Each jaw slide of a chuck moves in a notch of the front cover, and this part must keep chips out of that notch. It rides on the slide's nose, 0.15 mm above the cover, and travels 2.6 mm inward from the open position given here. Measured from the chuck's axis, the notch starts at 32 mm and is 31.3 mm wide. The nose starts at 34.9 mm, is 30.95 mm wide and can be tapped. At 41.9 mm the slide steps up to a shoulder of the same width. A nut 11.95 mm wide comes in as far as 39.65 mm. The gripping jaw passes 3.7 mm above the cover. The only loads are chips and coolant. With three per chuck, 900 are needed a year.

A flat plate does the job, so I cut it by laser from 3 mm DC01 sheet, then drill, bevel and countersink it, and nickel it against coolant. At 3 mm it passes 0.55 mm under the gripping jaw.

The inner edge lies at 26.5 mm radius, 5.5 mm inside the start of the notch with the jaws open, and the overlap only grows as they close. The width of 39.5 mm covers the notch by about 4 mm on each side.

The outer edge is cut out 31.5 mm wide, so the plate fits round the slide's shoulder with 0.3 mm of clearance. The narrow gaps beside the shoulder stay open. A smaller notch, 12.6 mm wide, starts at 39.3 mm and clears the nut at its innermost setting.

Two countersunk M3 screws, 21 mm apart, hold the plate on the nose with nothing standing up. Its upper edges, except in the cut-outs, are bevelled by 0.8 mm.

CAD program (CadQuery, mm):

```python
"""Chip guard; x = 0 is its inner edge, 26.5 from the chuck's axis, and z = 0 its underside."""

import cadquery as cq

CLEARANCE = {3: 3.4, 4: 4.5, 5: 5.5, 8: 9, 10: 11}
SUNK_HEAD = {3: 6, 5: 11.2, 6: 12}                                   # M3 and M6: JIS B 1111; M5: ISO 10642
DATUM_R = 41.9                                                       # start of the slide's shoulder with the jaws open; 39.3 when closed
TONGUE_END = -2.6
GUARD_R, GUARD_L, GUARD_W, GUARD_T, GUARD_BEVEL = 26.5, 19, 39.5, 3, 0.8
GUARD_NOTCH, GUARD_NOTCH_W, GUARD_ROUND = 15.1, 31.5, 0.6            # round the master jaw's shoulder
GUARD_NUT_NOTCH, GUARD_NUT_W = DATUM_R + TONGUE_END - GUARD_R, 12.6  # clears the T-nut at its innermost setting
GUARD_M = 3
GUARD_SCREW_X = 11.6
GUARD_SCREW_Y = 10.5
GUARD_SCREWS = [(GUARD_SCREW_X, side * GUARD_SCREW_Y) for side in (1, -1)]

guard = (
    cq.Workplane("XY")
    .box(GUARD_L, GUARD_W, GUARD_T, centered=(False, True, False))
    .faces(">Z").edges().chamfer(GUARD_BEVEL)
)

for start, width in ((GUARD_NOTCH, GUARD_NOTCH_W), (GUARD_NUT_NOTCH, GUARD_NUT_W)):
    notch = (
        cq.Workplane("XY")
        .box(GUARD_L, width, GUARD_T, centered=(False, True, False))
        .edges("|Z").fillet(GUARD_ROUND)
        .translate((start, 0, 0))
    )
    guard = guard.cut(notch)

guard = (
    guard.faces(">Z").workplane(origin=(0, 0, GUARD_T))
    .pushPoints(GUARD_SCREWS)
    .cskHole(CLEARANCE[GUARD_M], SUNK_HEAD[GUARD_M], 90)
)

result = guard
```
